- Job: holds the welding-wire conduit clear behind the wire feeder on a welding robot's arm. The conduit comes up from the floor and is strapped to this part.
- Datum: centre of the round boss face on the feeder's gearbox, with the arm level.
- Boss: 20 mm across, tapped M10 x 1.5, 15 mm deep. Its axis points backward and 27 degrees downward.
- The joint must not turn or work loose in service.
- Conduit: needs a straight, near-vertical length of at least 20 mm to be strapped to, 115 to 140 mm behind the datum and between 75 and 115 mm below it.
- Load: 50 N from the conduit, in any direction, since the arm tilts and swings.
- Surroundings: weld spatter, grinding dust, knocks in transport.
- Quantity: 600 a year.

One bent rod can do all of this. I have drawn it in C45, 10 mm thick, with its end threaded directly to fit the boss and a collar that seats on the boss face. A sliding-head lathe turns all of it from 18 mm bar, while the rod is still straight. The end below the collar is 12 mm long, for the 15 mm hole: 9 mm of thread, and a 3 mm groove next to the collar, where the thread runs out. The bend has to point down; shims of 10 x 16 mm under the collar, 0.05 mm for every 12 degrees and 1.5 mm at most, bring it there.

The rod follows the boss axis for 128 mm from the face, then bends 65 degrees on a 25 mm centre-line radius. Since 27 + 65 = 92 degrees, the last 24 mm hang almost upright, about 127 mm behind the face and 81 to 105 mm below it.

The tip is 165 mm from the face, so 50 N gives 8.2 N m. With a plain threaded end and a lock nut, that would be 155 MPa at the thread's 8.16 mm root, under half of what C45 yields at. But the pull changes direction as the arm swings, and a cut thread in C45 stands only about 90 MPa of that for good, so the rod could crack at the nut in time. Hence the collar, turned in one with the rod, 18 mm across and 8 mm thick, with flats for a 16 mm spanner and a 2 mm radius where the rod leaves it. Tightened against the boss to 20 N m, it presses with about 10 kN and would lift only at about 28 N m, so the thread feels little of the bending. The plain 10 mm rod sees 80 MPa at most, and about 115 MPa at the radius, where turned C45 stands over 200 MPa for good. Thread lock keeps the joint from working loose. Paint protects the rod from rust, but is kept off the thread and off both faces of the joint, where it would creep and slacken the collar.

CAD program (FreeCAD, mm):

```python
"""Wire stay. The origin is the centre of the boss face; z runs out along the boss axis, and the rod bends toward x, which is the lower side on the arm."""

import FreeCAD as App
import Part
from FreeCAD import Vector
import math

STAY_D = 10
STAY_RUN = 140
STAY_BEND = 65
STAY_RADIUS = 25
STAY_END = 24
COLLAR_D = 18  # the collar seats on the boss, over shims that turn the bend down
COLLAR_T = 8
COLLAR_FLATS = 16
COLLAR_FILLET = 2  # where the rod leaves it
GROOVE_D = 7.8  # where the M10 thread runs out under the collar; the tool leaves 0.8 mm radii in its corners
GROOVE_T = 3
Y = Vector(0, 1, 0)
Z = Vector(0, 0, 1)


def disc(d, z):
    return Part.Face(Part.Wire(Part.makeCircle(d / 2, Vector(0, 0, z), Z)))


# rod: straight run, bend about y, straight end
start = disc(STAY_D, -12)
bend_start = disc(STAY_D, -12 + STAY_RUN)
centre = Vector(STAY_RADIUS, 0, -12 + STAY_RUN)
bend_end = bend_start.rotated(centre, Y, STAY_BEND)
angle = math.radians(STAY_BEND)
way = Vector(math.sin(angle), 0, math.cos(angle))

run = start.extrude(Z * STAY_RUN)
bend = bend_start.revolve(centre, Y, STAY_BEND)
end = bend_end.extrude(way * STAY_END)

# collar with two flats
collar = Part.makeCylinder(COLLAR_D / 2, COLLAR_T).common(
    Part.makeBox(COLLAR_D + 2, COLLAR_FLATS, COLLAR_T, Vector(-COLLAR_D / 2 - 1, -COLLAR_FLATS / 2, 0))
)
stay = run.multiFuse([bend, end, collar]).removeSplitter()

rod_edges = [
    e for e in stay.Edges
    if isinstance(e.Curve, Part.Circle)
    and abs(e.Curve.Center.z - COLLAR_T) < 0.1
    and abs(e.Curve.Radius - STAY_D / 2) < 0.1
]
stay = stay.makeFillet(COLLAR_FILLET, rod_edges)

# thread runout groove
groove = Part.makeCylinder(STAY_D / 2 + 1, GROOVE_T, Vector(0, 0, -GROOVE_T)).cut(
    Part.makeCylinder(GROOVE_D / 2, GROOVE_T, Vector(0, 0, -GROOVE_T))
)
stay = stay.cut(groove)

result = stay
Part.show(result)
```
